Two upright plates join a jib crane's turning base to its boom and tie rods. Datum: x forward from the slew axis, z up from the base's underside.

- Base: 25 mm thick steel; the plate joins its side, which is straight from x = -4 to 123.
- Boom root: one M12 bolt at (81, 94), and M10 bolts at (70, 61) and (104, 45).
- Cross plate between the pair: four M6 screws at z = 200, x = -63.5, -28.5, 6.5 and 41.5.
- A 24 mm bar at (-56, 493) holds the tie rods and must be free to turn. It pulls each plate with 3.1 kN, forward and 12.5 degrees down.
- Each plate takes up to 1.15 kN·m into the base.
- Fixed stop pins end at z = -7 and pass below the front; keep 10 mm clear.
- 300 a year.

All the interfaces lie in one plane, so a flat laser-cut plate does the job, and the same blank serves both sides.

The foot uses the base's whole straight side. Its heel starts at x = -4, behind the slew axis, which makes the weld as long as the base allows. The sole stands at z = 5, so it passes 12 mm over the stop pins and leaves a step for a weld below.

Just above the base the plate is about 120 mm wide and crossed by an M10 hole. In 7.94 mm plate this section sees 1.15 kN·m / 16,300 mm³ = 71 MPa. The hardest-worked section slants from the notch above the heel, through the M12 hole, to the front edge. It is about 109 mm wide and sees 1.15 kN·m / 12,200 mm³ = 94 MPa. The weld's ends see more, so I take S355.

Higher up the moment falls, and the front edge tapers back towards the bar. The bar's hole is 24.5 mm, which lets it turn.

CAD program (OpenSCAD, mm):

```openscad
// Head plate, drawn flat: y here is the brief's z, up from the base's underside, and z here is the plate's thickness.

$fn = 96;
eps = 0.01;

PLATE_8 = 7.94;
M6_CLEAR = 6.6;
M10_CLEAR = 11;
M12_CLEAR = 13.5;
PIVOT_Z = 1699;
SPINDLE_TOP = 56;
HEAD_Z = PIVOT_Z + SPINDLE_TOP;
HEAD_BACK = -76;
HEAD_FRONT = 54;
HEAD_TOE = 126;
HEAD_H = 530;
HEAD_HEEL = -4;  // the heel carries the weld back past the slew axis
HEAD_SOLE = 5;   // the sole passes 12 over the stop pins
HEAD_PLATE = [
    [HEAD_HEEL, HEAD_SOLE, 2],
    [HEAD_TOE, HEAD_SOLE, 4],
    [HEAD_TOE, 55, 10],
    [HEAD_FRONT + 2, 184, 10],
    [HEAD_FRONT, 322, 40],
    [-10, HEAD_H, 8],
    [HEAD_BACK, HEAD_H, 8],
    [HEAD_BACK, 180, 20],
    [6, 48, 12],
    [HEAD_HEEL, 30, 4]
];
CROSS_Z = 1955;
CROSS_SCREWS = [for (k = [0:3]) (HEAD_BACK + HEAD_FRONT) / 2 + 35 * (k - 1.5)];
ROOT_BOLT = [81, 1849];
CHEEK_BOLTS = [[70, 1816], [104, 1800]];
BOOM_BOLT_HOLES = [
    [ROOT_BOLT.x, ROOT_BOLT.y, M12_CLEAR],
    for (p = CHEEK_BOLTS) [p.x, p.y, M10_CLEAR]
];
TRUNNION_AT = [-56, 2248];
TRUNNION_D = 24;
HEAD_PLATE_HOLES = [
    for (x = CROSS_SCREWS) [x, CROSS_Z - HEAD_Z, M6_CLEAR],
    for (h = BOOM_BOLT_HOLES) [h.x, h.y - HEAD_Z, h.z],
    [TRUNNION_AT.x, TRUNNION_AT.y - HEAD_Z, TRUNNION_D + 0.5]
];

function unit(v) = v / norm(v);

// The arc of radius r that rounds corner p, coming from a and going on to b.
function corner_arc(a, p, b, r) =
    let (
        u = unit(a - p),
        v = unit(b - p),
        half = acos(u * v) / 2,
        centre = p + unit(u + v) * r / sin(half),
        from = p + u * r / tan(half) - centre,
        start = atan2(from.y, from.x),
        sweep = sign(cross(p - a, b - p)) * (180 - 2 * half),
        steps = max(2, ceil($fn * abs(sweep) / 360))
    )
    [for (k = [0:steps]) centre + r * [cos(start + sweep * k / steps), sin(start + sweep * k / steps)]];

// A face through corners [x, y, radius].
module outline(corners) {
    n = len(corners);
    points = [for (c = corners) [c.x, c.y]];
    polygon([
        for (i = [0:n - 1])
            each corner_arc(points[(i + n - 1) % n], points[i], points[(i + 1) % n], corners[i].z)
    ]);
}

// Faces for circles [x, y, diameter].
module discs(circles) {
    for (c = circles)
        translate([c.x, c.y])
            circle(d = c.z);
}

difference() {
    linear_extrude(PLATE_8)
        outline(HEAD_PLATE);
    translate([0, 0, -eps])
        linear_extrude(PLATE_8 + 2 * eps)
            discs(HEAD_PLATE_HOLES);
}
```
